Needed: a holder for an underwater lamp on the sloping nose of a dredging robot, 120 a year.

- The nose face slopes at 45 degrees and has two holes for M6 bolts, 26 mm apart on a level line. Their midpoint is the datum.
- The lamp weighs 1.1 kg. It has an M6 thread on each side, in bosses whose faces are 104 mm apart. Their common axis lies level, 79.6 mm up the slope from the datum and 59.4 mm off the face.
- The lamp shines level ahead, and its aim must be adjustable about that axis.
- Its 138 mm front rim begins 18 mm ahead of the axis. Its body behind the rim is 100 mm across.
- It works under water, in mud, and gets knocked by hoses.

The lamp wants two parallel ears 104 mm apart on a common foot. One laser-cut blank of 3.42 mm S235, folded twice to a U, gives both without welding. The inside span is the lamp's 104 mm, so its two M6 bolts clamp the ears to the bosses and hold the aim by friction.

Each ear rises from a root 36 mm wide and leans up the slope to a round end of 13 mm radius about the lamp's axis. That leaves about 3 mm to the rim when the lamp looks level. It can tilt up for aiming, but only about 3 degrees down.

The foot has a tongue 48 mm wide that reaches down the slope past the ears. The two mounting holes, 6.6 mm for M6, lie in it.

The lamp's weight is only 11 N. The thickness is there for knocks, and it is stiff enough that the beam doesn't shake.

The part in FreeCAD (millimetres):

```python
"""Lamp bracket."""

import math
import FreeCAD as App
import Part
from FreeCAD import Vector

BODY_T = 3.42
BODY_R = 4
CLEAR = {3: 3.4, 5: 5.5, 6: 6.6, 8: 9, 10: 11, 12: 13.5, 16: 16.5}  # clearance holes; the M16 bolts are pins
BODY_FRONT = 560
CREASE_Z = 543
LAMP_Y = 584
LAMP_Z = 671
LAMP_PIVOT, LAMP_SPAN, BRACKET_UP, BRACKET_BOLT_X, BRACKET_W = 20, 104, 42, 13, 26


def rounded_block(half, length, bottom, top, radius):
    """A block along y, with its two bottom edges rounded."""
    block = Part.makeBox(2 * half, length, top - bottom, Vector(-half, 0, bottom))
    edges = [e for e in block.Edges if abs(e.CenterOfMass.z - bottom) < 1e-4 and abs(abs(e.CenterOfMass.x) - half) < 1e-4]
    return block.makeFillet(radius, edges)


def eye_outline(eye, r, *corners):
    """A lug: round about its eye, with tangents to the first and last of its corners, which run anticlockwise."""
    def tangent_angle(corner, way):
        d = corner - eye
        return math.atan2(d.z, d.y) + way * math.acos(r / d.Length)

    def on_eye(angle):
        return eye + Vector(0, r * math.cos(angle), r * math.sin(angle))

    start, end = tangent_angle(corners[-1], 1), tangent_angle(corners[0], -1)
    while end < start:
        end += 2 * math.pi
    first, last = on_eye(end), on_eye(start)
    sides = Part.makePolygon([first, *corners, last])
    arc = Part.Arc(last, on_eye((start + end) / 2), first).toShape()
    return Part.Face(Part.Wire(sides.Edges + [arc]))


# the outside of the 45 degree face: origin on the crease, y up the slope
FRONT_SLOPE = App.Placement(Vector(0, BODY_FRONT, CREASE_Z), App.Rotation(Vector(1, 0, 0), 45))
LAMP_EYE = FRONT_SLOPE.inverse().multVec(Vector(0, LAMP_Y + LAMP_PIVOT, LAMP_Z)) - Vector(0, BRACKET_UP, 0)


def make_lamp_bracket():
    half, foot, top = LAMP_SPAN / 2 + BODY_T, 14, LAMP_EYE.z + BRACKET_W
    bracket = rounded_block(half, 2 * top, 0, top, BODY_R + BODY_T)
    bracket = bracket.cut(rounded_block(LAMP_SPAN / 2, 2 * top, BODY_T, top, BODY_R))

    knee = BODY_T + BODY_R + 10
    side = eye_outline(LAMP_EYE, BRACKET_W / 2, Vector(0, foot, knee), Vector(0, foot, 0), Vector(0, foot + 36, 0), Vector(0, foot + 36, knee))
    side.translate(Vector(-LAMP_SPAN, 0, 0))
    bracket = bracket.common(side.extrude(Vector(2 * LAMP_SPAN, 0, 0)))

    width = 2 * BRACKET_BOLT_X + 22
    plate = Part.makeBox(width, 30, BODY_T, Vector(-width / 2, 4 - 30 / 2, 0))
    plate = plate.makeFillet(3, [e for e in plate.Edges if abs(e.CenterOfMass.z - BODY_T / 2) < 1e-4])
    bracket = bracket.fuse(plate).removeSplitter()

    for x in (-BRACKET_BOLT_X, BRACKET_BOLT_X):
        bracket = bracket.cut(Part.makeCylinder(CLEAR[6] / 2, BODY_T + 2, Vector(x, 0, -1)))
    return bracket.cut(Part.makeCylinder(CLEAR[6] / 2, 2 * LAMP_SPAN, LAMP_EYE - Vector(LAMP_SPAN, 0, 0), Vector(1, 0, 0)))


result = make_lamp_bracket()
Part.show(result)
```
